This body holds an optical encoder together: from its front end at z 0 it carries two 21 x 5 mm bearings with 2 mm between them, on whose hub turn a 21.5 mm flange from z 15.5 and a 33 mm glass disc from z 17 to 18. A lamp with a 5.4 mm flange sits at y -14.5 with that flange at z 9 and its leads coming out in front, to be led back to solder pads at x 1.3 and -1.3, y -20.8 on a 45 mm circuit board at z 20, which takes M2 screws on a 39.5 circle at 90, 210 and 330 degrees. A spring plate with a 25.2 mm hole fits from the front at z 7, with M2 screws on the same circle at 60, 120, 240 and 300 degrees, and must flex freely beyond x 13 on both sides; loads are only the bearings' 14 N preload, the room is 63 mm across, and 20,000 are made a year.

The disc must run true and parallel to the board, so the body is turned from 6061-T6 bar, then drilled and tapped from both ends.

The bearings' bore is 21.02 mm. Such thin rings would distort in a press fit, so they are bonded, except one that stays free to slide under the preload. A lip 1.5 mm thick stops the front bearing.

Behind them the bore opens to 35 mm, 1 mm clear of the disc all round. With an outside of 44 mm this leaves a 4.5 mm rim, and the M2 threads sit in its middle.

The nose is 25 mm across and centres the spring plate. Beyond x 13 the face is cut back 1 mm, so the spring can flex.

A stepped hole seats the lamp at z 9. Two 1.6 mm holes bring its leads back to the board, and a flute 4 mm deep keeps metal away from their solder pads.

The model, in build123d:

```python
"""Encoder body."""

from math import cos, radians, sin
from build123d import *

LEAD_IN = 0.5
PITCH = {2: 0.4, 3: 0.5, 4: 0.7, 5: 0.8, 6: 1}
M2_DEPTHS = (6.5, 5.4)
ENCODER_D = 44
ENCODER_L = 20
ENCODER_BEARING, ENCODER_LIP, ENCODER_LIP_D = (12, 21, 5, 14.9), 1.5, 18
BOND_PLAY = 0.02  # the thin rings are bonded, not pressed; the rear outer ring alone stays free to slide
RELIEF_X, RELIEF_DEPTH = 13, 1  # beyond this the spring mount is free to give 0.5 either way
ENCODER_NOSE_D, ENCODER_NOSE_L, ENCODER_ROOM_D, ENCODER_FLOOR = 25, 7, 35, 14.5
TRACK_R = 14.5
BOARD_PCD = 39.5
LAMP_SEAT_D, LAMP_SEAT_Z, LAMP_HOLE = 5.5, 9, 3.8  # takes the flange of a TO-46 can
LAMP_WIRE_HOLE, LAMP_WIRES = 1.6, [(x, -19.7) for x in (-1.3, 1.3)]
FLUTE_D, FLUTE_Y, FLUTE_DEPTH = 10, -23.5, 4  # keeps the body 1.2 clear of the lamp's solder pads
LEAF_SCREW_ANGLES = (60, 120, 240, 300)


def polar(radius, angle, across=0):
    """The point at that radius and angle, shifted sideways by across."""
    c, s = cos(radians(angle)), sin(radians(angle))
    return (radius * c - across * s, radius * s + across * c)


def circle_of(radius, count, start=0):
    return [polar(radius, start + k * 360 / count) for k in range(count)]


BOARD_SCREWS = circle_of(BOARD_PCD / 2, 3, 90)
LEAF_SCREWS = [polar(BOARD_PCD / 2, a) for a in LEAF_SCREW_ANGLES]


def half_section(*points):
    """An outline of (radius, z) points, to be revolved about z."""
    with BuildSketch(Plane.XZ) as sketch:
        Polygon(*points, align=None)
    return sketch.sketch


def blind_hole(d, depth, mouth_d=0, mouth_depth=0):
    """A drilled hole along -z with its 118 degree point; a tap or reamer may widen its mouth."""
    wall = [(mouth_d / 2, 0), (mouth_d / 2, -mouth_depth), (d / 2, -mouth_depth)] if mouth_d else [(d / 2, 0)]
    with BuildPart() as hole:
        revolve(half_section((0, 0), *wall, (d / 2, -depth), (0, -depth - 0.3 * d)))
    return hole.part


def tapped_hole(d, drill_depth, tap_depth):
    return blind_hole(d - PITCH[d], drill_depth, d, tap_depth)


def facing_front(z, points):
    """Places on a face that looks toward the front, along -z."""
    return [Location((x, y, z), (180, 0, 0)) for x, y in points]


def facing_rear(z, points):
    return [Location((x, y, z)) for x, y in points]


def encoder_bore():
    """The inside of the encoder's body, from its rear rim to the lip that stops the bearings."""
    r = (ENCODER_BEARING[1] + BOND_PLAY) / 2
    return [(ENCODER_ROOM_D / 2, ENCODER_L), (ENCODER_ROOM_D / 2, ENCODER_FLOOR), (r + LEAD_IN, ENCODER_FLOOR), (r, ENCODER_FLOOR - LEAD_IN),
            (r, ENCODER_LIP), (ENCODER_LIP_D / 2, ENCODER_LIP), (ENCODER_LIP_D / 2, 0)]


with BuildPart() as body:
    revolve(half_section((ENCODER_NOSE_D / 2 - LEAD_IN, 0), (ENCODER_NOSE_D / 2, LEAD_IN), (ENCODER_NOSE_D / 2, ENCODER_NOSE_L),
                         (ENCODER_D / 2, ENCODER_NOSE_L), (ENCODER_D / 2, ENCODER_L), *encoder_bore()))
    with Locations((0, 0, ENCODER_NOSE_L)), PolarLocations(RELIEF_X, 2):
        Box(ENCODER_D, ENCODER_D, RELIEF_DEPTH, align=(Align.MIN, Align.CENTER, Align.MIN), mode=Mode.SUBTRACT)
    with Locations(*facing_rear(ENCODER_L, BOARD_SCREWS), *facing_front(ENCODER_NOSE_L, LEAF_SCREWS)):
        add(tapped_hole(2, *M2_DEPTHS), mode=Mode.SUBTRACT)
    with Locations((0, -TRACK_R, ENCODER_FLOOR)):
        CounterBoreHole(LAMP_HOLE / 2, LAMP_SEAT_D / 2, ENCODER_FLOOR - LAMP_SEAT_Z)
    with Locations(*LAMP_WIRES):
        Hole(LAMP_WIRE_HOLE / 2)
    with Locations((0, FLUTE_Y, ENCODER_L)):
        Hole(FLUTE_D / 2, FLUTE_DEPTH)

result = body.part
```
